In a cloth cutter's head this slide turns a connecting rod's swing into the knife's straight stroke: 38 mm, 2,800 times a minute, from a 19 mm crank and a 70 mm rod, with up to 240 N. Sizes are from the 6 mm wrist pin's axis and the front of a channel 14 mm deep. The rod's eye is 13 mm in diameter and lies 4 to 10 mm deep. Two oiled bronze guides face each other 30 mm apart; each has a tongue 6.1 mm wide at mid-depth, and the tips are 24 mm apart. The knife, 0.45 mm thick and 12 wide, hangs in the middle plane. Its top is 23 mm below the pin, and it is held by an M4 screw at mid-depth, 30 mm below the pin. It must be changed quickly. We need 150 a year.

At the bottom of its stroke the slide is accelerated at 0.019 x 293² x (1 + 19/70) = 2,070 m/s², so every gram shakes the operator's hand. In 7075 aluminium it weighs about 25 g. In steel it would weigh 70 and add some 90 N of shaking. Whether it needs hard anodising against wear on the bronze is to be tested.

It is a block 13 mm thick and 29.7 wide. A 6.2 mm slot, open at the top, takes the rod's eye between two 3.4 mm cheeks. Grooves of the same width run down both sides for the guides' tongues. Since slot and grooves lie at one depth, they are sawn from one zero and stay in line. The play is 0.1 mm across the tongues and 0.14 between their tips.

Below, a tab stands to one side of the middle plane, so the knife lies flat on it. The tab is tapped M4, and one screw frees the knife.

CAD program (CadQuery, mm):

```python
"""Crosshead. About the wrist pin's height."""

import cadquery as cq

ROD_X = (4, 10)
WRIST_D = 6
CHANNEL_X = 14
GUIDE_SCREW_X = 7
CROSSHEAD_HALF = 15
KNIFE_SCREW = -30
TONGUE = CROSSHEAD_HALF - 3
TONGUE_PLAY = 0.07
KNIFE = (12, 0.45, 254)


def block(x0, x1, y0, y1, z0, z1):
    return cq.Workplane("XY", origin=(x0, y0, z0)).box(x1 - x0, y1 - y0, z1 - z0, centered=False)


half = CROSSHEAD_HALF - 0.15
tongue = TONGUE - TONGUE_PLAY
slot = (ROD_X[0] - 0.1, ROD_X[1] + 0.1)

crosshead = (
    block(0.5, CHANNEL_X - 0.5, -half, half, -22, 8)
    .cut(block(*slot, -half, half, -22, 8))
    .union(block(*slot, -tongue, tongue, -22, -8))
    .union(block(0.5, CHANNEL_X - 0.5, -6, -KNIFE[1] / 2, KNIFE_SCREW - 6, -22))
)

# H7 hole with a lead-in
wrist = cq.Workplane("YZ", origin=(0.5, 0, 0)).circle(WRIST_D / 2).extrude(CHANNEL_X)
crosshead = crosshead.cut(wrist).faces("<X").edges("%CIRCLE").chamfer(0.3)

# Metric tapped hole
screw = cq.Workplane("XZ", origin=(GUIDE_SCREW_X, 0, KNIFE_SCREW)).circle(4 / 2).extrude(6)
result = crosshead.cut(screw)
```
